Behind the main brush of a robot vacuum, crumbs that the brush misses must be held back until the air takes them. That is this part's only job.

It goes on the rear face of the brush's guard, an upright plastic wall from 6 to 12 mm above the floor. The brush's opening is 151 mm wide. Beyond 80.6 mm each side of the middle, fingers need access to the guard's latches. The next part behind is 3 mm from the wall, and its underside is 6.5 above the floor.

The robot drives at 0.3 m/s over hard floors, rugs and sills up to 12 mm, and also backward. Needed: 60,000 a year.

The strip has to reach nearly to the floor and still fold over a 12 mm sill in both directions, so it is thin rubber. As a plain rectangle it is cut from 1 mm sheet with a steel-rule die.

It is 151 long, the full width of the brush's opening, and ends 5 mm short of the latches on each side.

The height is 11.4. Glued with its middle at the wall's lower edge, it covers 5.7 of the 6 mm wall and hangs 5.7 below it. That leaves 0.3 to a hard floor: crumbs are stopped, and the edge doesn't drag all day. At 1 mm thick it leaves 2 mm to the part behind.

The corners are rounded to 1 mm. Upper and lower halves are alike, so it can't be fitted upside down.

CAD program (FreeCAD, mm):

```python
"""Scraper, drawn lying flat: x runs along the strip, y along its height, z away from the wall.
z = 0 is the glued face; the origin is its middle, at the wall's lower edge, 6 above the floor."""

import FreeCAD as App
import Part
from FreeCAD import Vector

HOOD_HALF = 75.5
GUARD_Z = 6

length = 2 * HOOD_HALF
width = 2 * GUARD_Z - 0.6

strip = Part.makeBox(length, width, 1, Vector(-length / 2, -width / 2, 0))
corners = [e for e in strip.Edges if e.BoundBox.ZLength > 0.5]

result = strip.makeFillet(1, corners)
Part.show(result)
```
